Between a robot's suspension arm and its front castor sits this block, two per robot and 3,000 a year. Taking the castor's vertical stem axis as datum, the castor has an M10 stem 18 mm long and a seat 15 mm below the arm's underside; the arm starts 10 mm to one side of the axis and ends at 40 mm, with M5 threads above at 18 and 32 mm on its centre line. The castor swivels freely, touches the floor 17 mm off its stem axis and pushes up with as much as 390 N when the robot tips forward. Around the block there is room for 58 mm along that line and 40 mm across; the floor below is mopped.

The stem can't go straight into the arm, because it stands 10 mm outside it. The block bridges that step.

I saw it from bright S235 flat bar, 52 x 30 x 15 mm, then drill and tap it in a jig. The 15 mm between castor seat and arm gives the M10 stem ten full turns of thread, so the castor needs no nut on top, where one would sit close to the arm.

The load's lever to the arm's edge is at most 27 mm: 390 N x 27 mm is 10.5 N m, about 9 MPa in the block. The two M5 screws take this tilt and keep the block from turning.

The block ends flush with the arm's far side and 12 mm beyond the stem, which leaves 7 mm of steel outside the thread. It is tumbled and zinc plated.

The part in build123d (millimetres):

```python
"""Castor block. About the castor's stem, on its underside."""

from build123d import *

SIDES = (1, -1)
CLEAR = {3: 3.4, 4: 4.5, 5: 5.5, 6: 6.6, 10: 10.5}  # clearance holes
ARM_X = 127
ARM_W = 30
CASTOR_X = 102
BLOCK_W, BLOCK_T, BLOCK_ENDS = 30, 15, (-12, ARM_X + ARM_W / 2 - CASTOR_X)  # carries a front castor, about its stem
BLOCK_SCREWS = [(ARM_X - CASTOR_X + end * 7, 0) for end in SIDES]


def holes(plane, places, d, depth):
    """Cuts holes of diameter d through the piece in hand, reaching that depth to both sides of the plane."""
    add([Solid.make_cylinder(d / 2, 2 * depth, Plane(plane.from_local_coords((u, v, -depth)), z_dir=plane.z_dir)) for u, v in places], mode=Mode.SUBTRACT)


with BuildPart() as part:
    with BuildSketch():
        with Locations((sum(BLOCK_ENDS) / 2, 0)):
            Rectangle(BLOCK_ENDS[1] - BLOCK_ENDS[0], BLOCK_W)
    extrude(amount=BLOCK_T)
    holes(Plane.XY, [(0, 0)], 10, BLOCK_T)  # M10
    holes(Plane.XY, BLOCK_SCREWS, CLEAR[5], BLOCK_T)

result = part.part
```
